The generator on a drone's engine has an open rotor, 150 mm in diameter, turning at up to 7,500 rpm within reach of the crew. Design the guard round its circumference, to ISO 13857, for 60 aircraft a year; cooling air must still pass. From the plane where the guard begins at the engine, the rotor occupies 12 to 82 mm along the shaft, three M4 threaded seats lie 5 mm out at a radius of 78.5 mm, equally spaced, and a separate flat end plate 1 mm thick, to be welded in, lies with its inner face at 87 mm.

The seats set the inside radius at 78.5 mm, which leaves 3.5 mm to the rotor. At that distance the standard allows slots up to 4 mm wide, so air can pass through many narrow slots and not a few large holes.

The band starts as a flat strip of 1 mm 5052, because slots are quick to cut on the laser before rolling. There are two rows of 69 slots, each 4 × 32 mm, running along the shaft. At 5 degree steps nearly 3 mm of metal stays between them, and a 4 mm solid ring is left between the rows.

The strip is rolled and welded shut; the slots stop over 8 degrees short of the seam on both sides. At 89 mm long, the band stands 1 mm beyond the end plate, which gives the weld a corner to run in. Three 4.5 mm holes match the seats.

CAD program (CadQuery, mm):

```python
"""Guard band. Rolled; its seam lies on +x."""

import cadquery as cq

CLEAR = {3: 3.4, 4: 4.5, 5: 5.5, 6: 6.6, 8: 9}  # clearance holes
GUARD_R = 78.5
GUARD_L = 89
GUARD_T = 1
GUARD_SEAM = 0.2
GUARD_SLOT_W, GUARD_SLOT_L, GUARD_ROWS, GUARD_SLOT_ANGLES = 4, 32, (30, 66), range(10, 351, 5)  # ISO 13857: slots of 4 stand over 2 from the rotor
GUARD_SCREW_Z = 5
GUARD_SCREW_ANGLES = (90, 210, 330)


def around(tool, angles):
    turns = [cq.Location((0, 0, 0), (0, 0, 1), a) for a in angles]
    return cq.Workplane(obj=cq.Compound.makeCompound([tool.val().moved(t) for t in turns]))


band = (
    cq.Workplane("XZ")
    .moveTo(GUARD_R, 0)
    .rect(GUARD_T, GUARD_L, centered=False)
    .revolve(360 - GUARD_SEAM, (0, 0, 0), (0, 1, 0))
)

wall = cq.Workplane("YZ", origin=(GUARD_R - 2 * GUARD_T, 0, 0))
slots = (
    wall.pushPoints([(0, z) for z in GUARD_ROWS])
    .slot2D(GUARD_SLOT_L, GUARD_SLOT_W, 90)
    .extrude(4 * GUARD_T)
)
screw = wall.pushPoints([(0, GUARD_SCREW_Z)]).circle(CLEAR[4] / 2).extrude(4 * GUARD_T)

result = band.cut(around(slots, GUARD_SLOT_ANGLES)).cut(around(screw, GUARD_SCREW_ANGLES))
```
